If the drive of a loader's carriage fails to brake, this block catches the 76 kg carriage at 1 m/s through a polyurethane buffer, 30 across and 30 long, with an M8 stud 10 long. It sits on a steel pad 50 long and 30 wide; measured back from the buffer's seat, the pad has an 8 mm dowel at 9 mm, standing 10 mm proud, and M8 threads at 25 and 41 mm. The carriage's edge spans 30 to 50 mm above the pad, a rail 17.5 mm high runs under the buffer, and the peak force is taken as 5 kN. Yearly need: 240.

The buffer must meet the carriage's edge and stay clear of the rail. Its axis lies 37 mm above the pad, so it spans 22 to 52 mm. That covers the whole edge and leaves 4.5 mm over the rail.

The block is S235 flat bar, 50 x 30, sawn to a height of 52 mm, level with the buffer's top. It is drilled, reamed and tapped. Two M8 screws pass down through its full height. A blow of 5 kN at 37 mm makes 185 N·m, which tips the block about its rear edge. The front screw, 25 mm from that edge, then takes about 6.5 kN, well below what an M8 of class 8.8 holds.

The dowel hole in the underside is 11 mm deep and sets the block's place. The buffer's thread is 12 mm deep and its drilled end stops short of the front screw's hole.

The part in build123d (millimetres):

```python
"""X stop."""

from build123d import *

def both(offset, middle=0):
    return [middle - offset, middle + offset]


def spots(normal, x, y, z):
    """Places on a face that looks along normal, one for each combination of x, y and z."""
    xs, ys, zs = (v if isinstance(v, list) else [v] for v in (x, y, z))
    return [Plane((a, b, c), z_dir=normal).location for a in xs for b in ys for c in zs]


def turned_over(places):
    return [place * Rot(180, 0, 0) for place in places]


UP = (0, 0, 1)
RIGHT = (1, 0, 0)
HANGING = (Align.CENTER, Align.CENTER, Align.MAX)
PITCH = {3: 0.5, 4: 0.7, 5: 0.8, 6: 1, 8: 1.25, 12: 1.75, 24: 3}
CLEARANCE = {3: 3.4, 4: 4.5, 5: 5.5, 6: 6.6, 8: 9, 12: 13.5, 24: 26}
X_BUFFER_STUD = 10
PAD_W = 30
STOP_L, STOP_H, STOP_BUFFER_Z = 50, 52, 37
STOP_SCREWS, STOP_DOWELS, STOP_DOWEL = spots(UP, [-25, -41], 0, STOP_H), spots(UP, -9, 0, 0), (8, 20)


def holes(places, diameter, depth):
    with Locations(*places):
        Cylinder(diameter / 2, depth, align=HANGING, mode=Mode.SUBTRACT)


def tapped(places, thread, depth):
    """Blind threads, drilled three pitches deeper."""
    holes(places, thread, depth)
    holes(places, thread - PITCH[thread], depth + 3 * PITCH[thread])


def slab(x, y, z, mode=Mode.ADD):
    """A box between two values of each of x, y and z."""
    with Locations((min(x), min(y), min(z))):
        Box(*(abs(b - a) for a, b in (x, y, z)), align=Align.MIN, mode=mode)


with BuildPart() as stop:
    slab((-STOP_L, 0), both(PAD_W / 2), (0, STOP_H))
    holes(STOP_SCREWS, CLEARANCE[8], STOP_H)
    holes(turned_over(STOP_DOWELS), STOP_DOWEL[0], STOP_DOWEL[1] / 2 + 1)
    tapped(spots(RIGHT, 0, 0, STOP_BUFFER_Z), 8, X_BUFFER_STUD + 2)

result = stop.part
```
